This wheel turns the ball screw nut that lifts a robot's tool shaft, and also receives the stop at the bottom of the stroke. Heights are from the nut's top face.

1. Nut: 39 mm outside diameter, four M4 threads 8 deep on a 31 mm circle.
2. Belt: HTD 3M, 9 mm wide, middle at height 33.5, 54 teeth. A flanged motor pulley guides it.
3. A 20 mm shaft slides and turns through the middle.
4. A cased thrust bearing, 42 mm across and 6 high, is pressed in with its base at height 8. A 38 mm buffer, 6 thick, lies on it.
5. A 34 mm collar on the shaft comes down onto the buffer. A fixed guard tube, 39.2 mm outside, reaches down to 1.5 mm above the buffer.
6. Loads: 1.44 N m peak; 3,330 rpm; the collar lands with 6.6 kg at 1.1 m/s.
7. We need 1,000 a year.

The stop lies at height 20 and the belt at 33.5, so the wheel becomes a cup with teeth round its mouth. It is turned from 6061-T6 from both ends, then drilled and toothed on the mill.

A 2 mm rim below the floor fits over the nut at 39.06 mm and centres the cup. Four M4 screws stand in counterbores in the 8 mm floor, with 3.5 mm under their heads, so that the thrust bearing lies flat above them. Its seat is 41.95 mm, 0.05 under the case. Above it the bore opens to 42.2 mm, so the bearing drops freely to its seat and the guard tube has 1.5 mm all round.

The neck is 46 mm outside, a 1.9 mm wall. The belt pulls only 1.44 / 0.0258 = 56 N. The toothed band is 11 mm high for the 9 mm belt and needs no flanges. The shaft has a 21.5 mm hole.

The part in CadQuery (millimetres):

```python
"""Screw pulley. A cup, so that the upper collar sinks into it at the end of the stroke."""

import math
import cadquery as cq

LEAD_IN = 0.5
CLEARANCE = {3: 3.4, 4: 4.5, 5: 5.5, 6: 6.6, 8: 9}  # ISO 273
CAP_CBORE = (7.5, 4.5)
POST_Z = 70
CASE_PRESS = 0.05
PILOT_PLAY = 0.06
NUT_FLANGE_T = 6
NUT_CORE_D = 39
SCREW_NUT = dict(length=45, head=7, pcd=31)
THRUST_D = 42
THRUST_T = 6
BRACKET_T = 12
SHAFT_HOLE = 21.5  # in what turns round the shaft or stands still about it
HTD = {3: dict(land=0.38, back=0.8, depth=1.3, root=1, tip=0.3, tooth=[(0.4, 1.14), (0.8, 0.7), (1, 0)], newtons=160),
       5: dict(land=0.57, back=1.17, depth=2.2, root=1.6, tip=0.45, tooth=[(0.6, 1.94), (1.3, 1.2), (1.65, 0)], newtons=460)}
GROOVE_FLARE, GROOVE_RUN_OUT = 7, 15
LIFT_BELT = dict(pitch=3, width=9, teeth=92, large=54, small=36, z=128.5)
FACE_3M = 11
RIM_D, RIM_L = 46, 2  # the rim by which a pulley is centred on its nut
CUP_BORE, CUP_FLOOR = 42.2, 8


def tan(degrees):
    return math.tan(math.radians(degrees))


def polar(r, degrees, x=0, y=0):
    return x + r * math.cos(math.radians(degrees)), y + r * math.sin(math.radians(degrees))


def pitch_radius(belt, wheel):
    return belt[wheel] * belt["pitch"] / (2 * math.pi)


def tip_radius(belt, wheel):
    return pitch_radius(belt, wheel) - HTD[belt["pitch"]]["land"]


BRACKET_TOP = POST_Z + BRACKET_T
SCREW_NUT_TOP = BRACKET_TOP + NUT_FLANGE_T + SCREW_NUT["head"]
CUP_H = LIFT_BELT["z"] + FACE_3M / 2 - SCREW_NUT_TOP


def gap_plan(belt, wheel, z):
    """A tooth gap on the +x axis: a round bottom, flared flanks, and a radius at each tip."""
    form, tip = HTD[belt["pitch"]], tip_radius(belt, wheel)
    bottom, narrow = tip - form["depth"], form["root"] * tan(45 - GROOVE_FLARE / 2)
    wide = narrow + form["depth"] * tan(GROOVE_FLARE)
    corner = math.sqrt(tip**2 - wide**2)
    wide = narrow + (corner - bottom) * tan(GROOVE_FLARE)
    run_out = math.degrees(math.asin(wide / tip)) + 90 - GROOVE_RUN_OUT
    out = polar(1.5 * form["tip"], run_out, corner, wide)
    far = (tip + 1, out[1])

    # the round bottom ends where it is tangent to the flank
    flank = polar(form["root"], 90 + GROOVE_FLARE, bottom + form["root"])

    # the radius at the tip, from the flank to the run-out
    half_turn, mean = (run_out - GROOVE_FLARE) / 2, (run_out + GROOVE_FLARE) / 2
    centre = polar(form["tip"] / math.cos(math.radians(half_turn)), mean + 90, corner, wide)
    start, middle, end = [polar(form["tip"], a - 90, *centre) for a in (GROOVE_FLARE, mean, run_out)]

    def other(point):
        return point[0], -point[1]

    return (
        cq.Workplane("XY", origin=(0, 0, z))
        .moveTo(*other(flank))
        .threePointArc((bottom, 0), flank)
        .lineTo(*start)
        .threePointArc(middle, end)
        .lineTo(*out)
        .lineTo(*far)
        .lineTo(*other(far))
        .lineTo(*other(out))
        .lineTo(*other(end))
        .threePointArc(other(middle), other(start))
        .close()
    )


def grooves(belt, wheel, z, height):
    gap = gap_plan(belt, wheel, z).extrude(height).val()
    return cq.Workplane("XY").polarArray(0, 0, 360, belt[wheel]).eachpoint(lambda loc: gap.moved(loc))


def nut_rim():
    """The underside of a pulley that is centred on a nut, from its hole to the rim's outer edge."""
    pilot = (NUT_CORE_D + PILOT_PLAY) / 2
    return [(SHAFT_HOLE / 2, 0), (pilot, 0), (pilot, LEAD_IN - RIM_L), (pilot + LEAD_IN, -RIM_L), (RIM_D / 2, -RIM_L)]


r, hole, neck, bore = tip_radius(LIFT_BELT, "large"), SHAFT_HOLE / 2, RIM_D / 2, CUP_BORE / 2
seat, seat_top = (THRUST_D - CASE_PRESS) / 2, CUP_FLOOR + THRUST_T
profile = [*nut_rim(), (neck, CUP_H - FACE_3M), (r, CUP_H - FACE_3M), (r, CUP_H), (bore + LEAD_IN, CUP_H), (bore, CUP_H - LEAD_IN),
           (bore, seat_top + LEAD_IN), (seat, seat_top), (seat, CUP_FLOOR), (hole, CUP_FLOOR)]

pulley = (
    cq.Workplane("XZ")
    .polyline(profile)
    .close()
    .revolve(360, (0, 0), (0, 1))
    .cut(grooves(LIFT_BELT, "large", CUP_H - FACE_3M, FACE_3M))
    .copyWorkplane(cq.Workplane("XY", origin=(0, 0, CUP_FLOOR)))
    .polarArray(SCREW_NUT["pcd"] / 2, 0, 360, 4)
    .cboreHole(CLEARANCE[4], *CAP_CBORE)
)

result = pulley
```
